Four of these uprights form the mast inside a robot's plastic torso. The mast itself is never taken apart.

Heights from the lower end:
- 0 mm: an aluminium foot plate covers the lower end completely.
- 476 mm: a 20 mm square aluminium rail meets one side.
- 677 mm: the middle of an aluminium plate, 60 mm tall, which lies on the outer side and brings in the handle's load.
- 886 mm: an aluminium cap plate covers the upper end completely.

Other needs:
- Worst push on a handle: 63 N front to back and 28 N sideways on one upright, together, at 677 mm.
- A plastic wall stands 18 mm in front of the front pair's axes.
- A 10 mm cable loom is tied along one of them.
- The mast should stay light, since it sits high on a robot that can tip.
- 120 a year.

All the neighbours are aluminium and the joints are permanent, so the upright is welded 6061-T6. A square tube gives flat faces for the rail and the handle's plate. At 20 mm it leaves 8 mm to the plastic wall in front.

The wall thickness follows from the push. As a free cantilever, which ignores the help of the cap and rails, the moments add up to (63 + 28) x 677 = 61,600 N mm. A 2 mm wall gives a section modulus of about 740 mm³, hence 83 MPa. Beside a weld 6061 keeps about 110 MPa, so it holds.

The tube is sawn to 886.5 mm. Foot and cap close both ends, and air heated by welding would blow out through the last seam. One 3.3 mm hole, drilled through one wall at mid-length, vents it. The surface stays bare inside the torso.

The part in CadQuery (millimetres):

```python
"""Post."""

import cadquery as cq

WALL = 4
HEAVY_SHEET = 3.04
TUBE, TUBE_R, ALU_WALL = 20, 2.5, 2  # square tube
RIVET_NUT_HEAD_T = {4: 1, 6: 1.5}
VENT_HOLE = 3.3
BASE_TOP = 405
TORSO = (904, 398, 326, 50, 14, 10)
TORSO_TOP = BASE_TOP + TORSO[0]
POST_Z, ROOF_GAP = BASE_TOP - RIVET_NUT_HEAD_T[6], 12  # the moulded torso may be 9 longer or shorter than drawn
MAST_TOP = TORSO_TOP - WALL - ROOF_GAP
POST_L = MAST_TOP - HEAVY_SHEET - POST_Z


def tube(length, wall, holes):
    """Square tube along x about the origin, with holes (x, d) in its top wall."""
    inside = TUBE - 2 * wall
    bore = cq.Workplane("XY").box(length, inside, inside).edges("|X").fillet(TUBE_R - wall)
    part = cq.Workplane("XY").box(length, TUBE, TUBE).edges("|X").fillet(TUBE_R).cut(bore)
    for x, d in holes:
        part = part.cut(cq.Workplane("XY").center(x, 0).circle(d / 2).extrude(TUBE / 2))
    return part


result = tube(POST_L, ALU_WALL, [(0, VENT_HOLE)])  # vented for welding
```
